- Carries everything inside a 0.49 kg ball-caged quadcopter. Datum: ball's axis; nose +y; positions x, y in mm.
- Cage: five M2 screws at (0, 97.5), (±88.4, 43.4), (±68.6, −70.7). Stay within a 105 radius.
- Motors on top at (±43.1, ±43.1): four M2 each on a 12 circle, along x and y. A 4 mm clip and shaft end hang 1.6 below each foot.
- Boards: M2 at 14.1 from the centre on both axes; posts, M2, at 21.6.
- Battery posts below: M2 at (±17, ±17). Wires and a board lie over these.
- A 5 x 2.6 plug passes down at (22.8, 7.2).
- An 8 x 20 capacitor lies 20.5 to 40.5 out toward the rear left motor, 11.5 to the tail side, and needs tying down.
- The speed controller sheds up to 8.6 W into it.
- Loads: 4 N a rotor; 2 m falls.
- 3,000 a year.

All interfaces lie in one plane, so a flat plate does the job, routed from sheet. Aluminium 7075-T6 is strong and also spreads the controller's heat; carbon laminate would be lighter but a poorer heat sink.

Falls set the thickness. At 3 mm I estimate 400 MPa at an arm's root, against a yield of 500. That margin is thin and needs a drop test.

Four arms, 11 wide, run from a 50 mm square hub to 19 mm motor pads. Braces 7.5 wide go on to the cage screws, so knocks reach the hub through several paths. Inside corners have 4 mm radii, which the cutter needs and which ease the stress.

Each motor gets a 5.5 hole, 0.75 clear round its clip. The battery posts' holes are countersunk on top, so no head stands under wires or board. A ledge beside the rear left arm supports the capacitor, with a slot for its tie. An 8 x 3.4 slot passes the plug. The top edges are chamfered 0.3 for the wires that cross them. So are the lower edges, since the plug's wires and the capacitor's tie bend round them and would chafe on square ones.

The model, in FreeCAD:

```python
"""Frame."""

import FreeCAD as App
import Part
from FreeCAD import Vector

FRAME_T = 3
MOTOR_R = 122 / 2
MOTOR_PCD, MOTOR_PAD_D, MOTOR_RELIEF_D = 12, 19, 5.5
HUB_SIDE, HUB_CORNER = 50, 9
ARM_W, BRACE_W, TIP_D, FRAME_FILLET = 11, 7.5, 9, 4
TIP_R, TIP_SHIFT = 97.5, 14  # a cage screw: out from the ball's axis, and sideways (none at the nose)
M2_CLEAR = 2.2
M2_SINK_D = 4.6
EDGE_BREAK = 0.3
WIRE_SLOT_AT, WIRE_SLOT = (21.2, -11), (8, 3.4)  # passes the receiver's plug
LEDGE_REACH, LEDGE_W, TIE_SLOT = 34, 15.5, (5, 2.2)  # beside the rear left arm, under the capacitor
ROTORS = [("front right", 45, 1, 80), ("front left", 135, -1, 54), ("rear left", 225, 1, 60), ("rear right", 315, -1, 118)]
STACK_HOLES, POST_HOLES = 20, 30.5
LEG_POSTS = 34
CAPACITOR_TIE_R = 29.5

X, Z = Vector(1, 0, 0), Vector(0, 0, 1)


def square(side):
    return [Vector(x * side / 2, y * side / 2, 0) for x, y in ((1, 1), (-1, 1), (-1, -1), (1, -1))]


def turned(angle, x, y=0):
    return App.Rotation(Z, angle).multVec(Vector(x, y, 0))


CLIPS = [turned(90 + 72 * k, TIP_R, side * TIP_SHIFT) for k, side in enumerate((0, -1, -1, 1, 1))]
MOTORS = [turned(arm, MOTOR_R) for _, arm, _, _ in ROTORS]
BRACES = [(0, 0), (1, 0), (1, 1), (2, 2), (3, 3), (0, 4)]  # from a motor to a cage screw, by their numbers in MOTORS and CLIPS


def placed(shape, at, rotation):
    return shape.transformed(App.Placement(at, rotation).toMatrix())


def bar_between(a, b, width):
    bar = Part.makeBox((b - a).Length, width, FRAME_T, Vector(0, -width / 2, 0))
    return placed(bar, a, App.Rotation(X, b - a))


def rounded_box(length, width, radius, corner):
    box = Part.makeBox(length, width, FRAME_T, corner)
    return box.makeFillet(radius, [e for e in box.Edges if e.BoundBox.ZLength > FRAME_T / 2])


def pad(at, diameter):
    # the cylinder's seam faces the hub, where the bars cover it
    return placed(Part.makeCylinder(diameter / 2, FRAME_T), at, App.Rotation(X, at * -1))


def slot(length, width):
    x, r = (length - width) / 2, width / 2
    return Part.Wire([
        Part.LineSegment(Vector(-x, -r, 0), Vector(x, -r, 0)).toShape(),
        Part.Arc(Vector(x, -r, 0), Vector(x + r, 0, 0), Vector(x, r, 0)).toShape(),
        Part.LineSegment(Vector(x, r, 0), Vector(-x, r, 0)).toShape(),
        Part.Arc(Vector(-x, r, 0), Vector(-x - r, 0, 0), Vector(-x, -r, 0)).toShape(),
    ])


def frame_outline():
    hub = rounded_box(HUB_SIDE, HUB_SIDE, HUB_CORNER, Vector(-HUB_SIDE / 2, -HUB_SIDE / 2, 0))
    hub = placed(hub, Vector(), App.Rotation(Z, 45))
    parts = [bar_between(Vector(), motor, ARM_W) for motor in MOTORS]
    ledge = rounded_box(LEDGE_REACH, LEDGE_W, FRAME_FILLET / 2, Vector())
    parts.append(placed(ledge, Vector(), App.Rotation(Z, 225)))
    parts += [bar_between(MOTORS[motor], CLIPS[clip], BRACE_W) for motor, clip in BRACES]
    parts += [pad(motor, MOTOR_PAD_D) for motor in MOTORS]
    parts += [pad(clip, TIP_D) for clip in CLIPS]
    body = hub.multiFuse(parts).removeSplitter()
    face = min(body.Faces, key=lambda f: f.CenterOfMass.z)

    # out and back again rounds the inside corners
    outer = face.OuterWire
    wires = [outer.makeOffset2D(FRAME_FILLET).makeOffset2D(-FRAME_FILLET)]
    for wire in face.Wires:
        if not wire.isSame(outer):
            wires.append(wire.makeOffset2D(-FRAME_FILLET).makeOffset2D(FRAME_FILLET))
    return wires


wire_slot = placed(slot(*WIRE_SLOT), turned(45, *WIRE_SLOT_AT), App.Rotation(Z, 45 + 90))
tie_slot = placed(slot(*TIE_SLOT), turned(225, CAPACITOR_TIE_R, (ARM_W + TIE_SLOT[1]) / 2), App.Rotation(Z, 225))
frame = Part.Face(frame_outline() + [wire_slot, tie_slot]).extrude(Vector(0, 0, -FRAME_T))
frame = frame.makeChamfer(EDGE_BREAK, [e for e in frame.Edges if e.BoundBox.ZLength < FRAME_T / 2])  # wires cross the top edges; wires and a tie bend round the lower ones


def hole(at, diameter):
    return Part.makeCylinder(diameter / 2, FRAME_T + 2, at - Vector(0, 0, FRAME_T + 1))


holes = []
for motor in MOTORS:
    holes.append(hole(motor, MOTOR_RELIEF_D))
    holes += [hole(motor + turned(90 * k, MOTOR_PCD / 2), M2_CLEAR) for k in range(4)]
holes += [hole(clip, M2_CLEAR) for clip in CLIPS]
holes += [hole(turned(45, p.x, p.y), M2_CLEAR) for p in square(STACK_HOLES) + square(POST_HOLES)]
for post in square(LEG_POSTS):
    holes.append(hole(post, M2_CLEAR))
    holes.append(Part.makeCone(0, M2_SINK_D / 2, M2_SINK_D / 2, post - Vector(0, 0, M2_SINK_D / 2)))

result = frame.cut(holes)
Part.show(result)
```
